At the end of each drone arm, this part joins the motor to a carbon tube and draws heat from the speed controller below.

Datum: motor axis, arm seam z = 0, x outboard.

- Motor: face at z = 15, four M3 screws from below on a 25 mm circle at 45 degrees. A 10 mm relief is needed at the centre. Thrust 31 N, torque 0.67 N m.
- Tube: 18 mm outside, 16 inside, axis at z = 4, ending at x = -24. It has 3.05 mm cross holes at x = -38 for M3 x 4 mm button-head screws from both sides.
- Supply leads come through the tube, in a bush of 11 mm outside diameter.
- Speed controller: 26 x 22 mm, x = -3 to 23, on a 1 mm thermal pad under this part.
- Phase leads rise at y = 15.3 to 20.7; keep clear.
- Rain reaches it.
- 1,800 a year.

It has to conduct heat, hold threads and stay true, so I mill it from 6061-T6 bar in three set-ups and anodise it.

A 4 mm plate, 38 x 26 mm, lies under the motor. Its half width of 13 mm stays clear of the phase leads. The screw heads sink 1.8 mm into its underside, so the thermal pad lies flat against the metal.

A 6 mm thick lug drops from the plate's inner end and carries a spigot for the tube. The spigot is 15.8 mm across, leaving 0.2 mm on diameter for adhesive, and 24 mm long. Thrust bends its root by only 31 x 24 = 744 N mm, about 2.5 MPa, so the length serves the bond. An M3 cross thread takes the screws that align the seat and back up the adhesive. With their heads straight on the tube, the 4 mm screws would end 9 - 4 = 5 mm from its axis, 0.5 mm inside the bore, where they could chafe the supply leads and short them through the seat. So I put a 0.8 mm thick M3 washer under each head: the screws end at 5.8 mm, inside the spigot's wall, with 2.1 mm in the thread.

An 11 mm bore through spigot and lug takes the cable bush.

CAD program (CadQuery, mm):

```python
"""Motor seat. Origin on the motor's axis, at the arm's seam. Its spigot is bonded and screwed in the spar. It also spreads the speed controller's heat."""

from math import cos, radians, sin
import cadquery as cq

ARM_L = 256
LEAD_IN = 0.3
M3_HOLE = 3.4
SPAR_BORE = 16
SPAR_Z = 4
GLUE_GAP = 0.2
SPIGOT_L = 24
SPIGOT_BORE = 11
SPAR_SCREWS = (44, 218)
SEAT_FROM, SEAT_TO, SEAT_W, SEAT_CORNER, SEAT_T, LUG_TO, LUG_Z = -24, 14, 26, 5, 4, -18, -7
MOTOR_Z, MOTOR_PCD, MOTOR_RELIEF, HEAD_BORE, HEAD_DEEP = 15, 25, 10, 6, 1.8  # motor face 4 x M3 on 25 mm
FAR = 500


def polar(r, angle):
    return r * cos(radians(angle)), r * sin(radians(angle))


MOTOR_BOLTS = [polar(MOTOR_PCD / 2, 45 + 90 * k) for k in range(4)]
SPIGOT_D, SPIGOT_END = SPAR_BORE - GLUE_GAP, SEAT_FROM - SPIGOT_L

seat = (
    cq.Workplane("XY", origin=(SEAT_FROM, 0, LUG_Z))
    .box(SEAT_TO - SEAT_FROM, SEAT_W, MOTOR_Z - LUG_Z, centered=(False, True, False))
    .edges("|Z")
    .fillet(SEAT_CORNER)
)
below = cq.Workplane("XY", origin=(LUG_TO, 0, MOTOR_Z - SEAT_T - FAR)).box(
    FAR, FAR, FAR, centered=(False, True, False)
)
seat = seat.cut(below)

spigot = cq.Workplane("YZ", origin=(SPIGOT_END, 0, SPAR_Z)).circle(SPIGOT_D / 2).extrude(SPIGOT_L)
bore = cq.Workplane("YZ", origin=(SPIGOT_END, 0, SPAR_Z)).circle(SPIGOT_BORE / 2).extrude(LUG_TO - SPIGOT_END)
seat = seat.union(spigot).cut(bore).faces("<X").edges().chamfer(LEAD_IN)

# M3; a 0.8 mm washer under each screw's head keeps its end out of the bore
screw = (
    cq.Workplane("XZ", origin=(SPAR_SCREWS[1] - ARM_L, 0, SPAR_Z))
    .circle(1.5)
    .extrude(SPAR_BORE, both=True)
)
seat = seat.cut(screw)

underside = cq.Plane(origin=(0, 0, MOTOR_Z - SEAT_T), xDir=(1, 0, 0), normal=(0, 0, -1))
seat = (
    cq.Workplane(underside)
    .add(seat)
    .pushPoints(MOTOR_BOLTS)
    .cboreHole(M3_HOLE, HEAD_BORE, HEAD_DEEP)
    .faces(">Z")
    .workplane(origin=(0, 0, MOTOR_Z))
    .hole(MOTOR_RELIEF)
)

result = seat
```
